Job: join a wheel drive to the tubular arm that carries it on a small rover. Datum: the wheel axis and the part's inboard face; z points outboard, x along the arm.

- Drive housing outboard and end cap inboard both locate on 41.97 mm spigots, 1.5 and 0.8 mm long, with 52 mm flanges. Six M2.5 screws pass from cap to housing on a 47 mm circle, the first at 30 degrees from x.
- Arm: square tube, 12 mm outside and 10 mm inside, centred at z = 4.9. It starts at x = 26.7 and has a 2 mm cross hole in its outboard wall at x = 36.7.
- A cable sleeve, 5.4 mm in diameter, runs from the drive into the arm at z = 3.9.
- Loads: 22 N at the wheel, 64 mm outboard of the arm, and 2.5 N m about the axis.
- Outdoors, in sand. Eight a year.

A ring clamped between cap and housing, with a spigot inside the tube, lets one set of screws hold everything. I mill it in one piece from 6061 plate.

The thickness follows from the tube: 9.8 mm leaves a 0.1 mm glue gap on each side of the spigot. The ring is 52 mm outside and 42 mm inside, which leaves about 1 mm beside each 2.9 mm screw hole. That is enough, as the flanges clamp it on both faces.

The spigot reaches x = 46, so about 19 mm of it is bonded, and a 2 mm pin backs up the glue. The 5.5 mm cable way lies 1 mm inboard of centre. That leaves just over 3 mm of metal on the outboard side for the pin to grip. Where the spigot leaves the ring, wheel load and torque bend it with 3.1 N m, about 21 MPa. The wheel load, 64 mm outboard, also twists it with 1.4 N m, about 8 MPa in shear. Together they make about 25 MPa, roughly a tenth of the yield strength of 6061-T6.

The part in FreeCAD (millimetres):

```python
"""Arm end. The ring between cap and housing. Its spigot is bonded and pinned into the arm; the cable runs through it."""

import math

import FreeCAD as App
import Part
from FreeCAD import Vector

WHEELBASE = 364
AXLE_Z, PIVOT_Z = 108, 180
CLEAR = {2: 2.4, 2.5: 2.9, 3: 3.4, 4: 4.5}
LEAD = 0.3  # lead-in chamfers
OUTER_PCD = 47
RING_SCREWS = 6
HOUSING_D = 42
FLANGE_D = 52
ARM = 12
ARM_WALL = 1
GLUE_GAP = 0.1
ARM_END_T = ARM - 2 * (ARM_WALL + GLUE_GAP)
ARM_REACH = math.hypot(WHEELBASE / 2, PIVOT_Z - AXLE_Z)
ARM_START = 48
ARM_L = 121
SPIGOT_REACH, ARM_PIN, PIN_FROM_END = 46, 2, 10
CABLE_WAY = 5.5
CABLE_OFFSET = 1


def polar(r, angle):
    return r * math.cos(math.radians(angle)), r * math.sin(math.radians(angle))


def ring_of(pcd, count, start=0):
    return [polar(pcd / 2, start + 360 * k / count) for k in range(count)]


CAP_HOLES = ring_of(OUTER_PCD, RING_SCREWS, 30)


def arm_end_outline():
    r, half = FLANGE_D / 2, ARM_END_T / 2
    fillet, chamfer = 1.6, 1

    # fillet between flange and spigot, on the +y side
    cy = half + fillet
    cx = math.sqrt((r + fillet) ** 2 - cy ** 2)
    centre = Vector(cx, cy, 0)
    on_flange = centre * (r / (r + fillet))
    on_spigot = Vector(cx, half, 0)
    towards = (on_flange - centre) + (on_spigot - centre)
    middle = centre + towards * (fillet / towards.Length)

    def other(p):
        return Vector(p.x, -p.y, 0)

    side = Vector(SPIGOT_REACH - chamfer, half, 0)
    tip = Vector(SPIGOT_REACH, half - chamfer, 0)
    edges = [
        Part.Arc(on_flange, Vector(-r, 0, 0), other(on_flange)).toShape(),
        Part.Arc(other(on_flange), other(middle), other(on_spigot)).toShape(),
        Part.LineSegment(other(on_spigot), other(side)).toShape(),
        Part.LineSegment(other(side), other(tip)).toShape(),
        Part.LineSegment(other(tip), tip).toShape(),
        Part.LineSegment(tip, side).toShape(),
        Part.LineSegment(side, on_spigot).toShape(),
        Part.Arc(on_spigot, middle, on_flange).toShape(),
    ]
    return Part.Face(Part.Wire(edges))


ARM_END_PIN = ARM_REACH - ARM_START - ARM_L + PIN_FROM_END
CABLE_WAY_Z = ARM_END_T / 2 - CABLE_OFFSET

end = arm_end_outline().extrude(Vector(0, 0, ARM_END_T))
end = end.cut(Part.makeCylinder(HOUSING_D / 2, ARM_END_T))
bore_edges = [
    e for e in end.Edges
    if isinstance(e.Curve, Part.Circle) and abs(e.Curve.Radius - HOUSING_D / 2) < 0.01
]
end = end.makeChamfer(LEAD, bore_edges)

cuts = [Part.makeCylinder(CABLE_WAY / 2, SPIGOT_REACH, Vector(0, 0, CABLE_WAY_Z), Vector(1, 0, 0))]
for x, y in CAP_HOLES:
    cuts.append(Part.makeCylinder(CLEAR[2.5] / 2, ARM_END_T, Vector(x, y, 0)))
cuts.append(Part.makeCylinder(ARM_PIN / 2, ARM_END_T - CABLE_WAY_Z, Vector(ARM_END_PIN, 0, CABLE_WAY_Z)))
for tool in cuts:
    end = end.cut(tool)

result = end
Part.show(result)
```
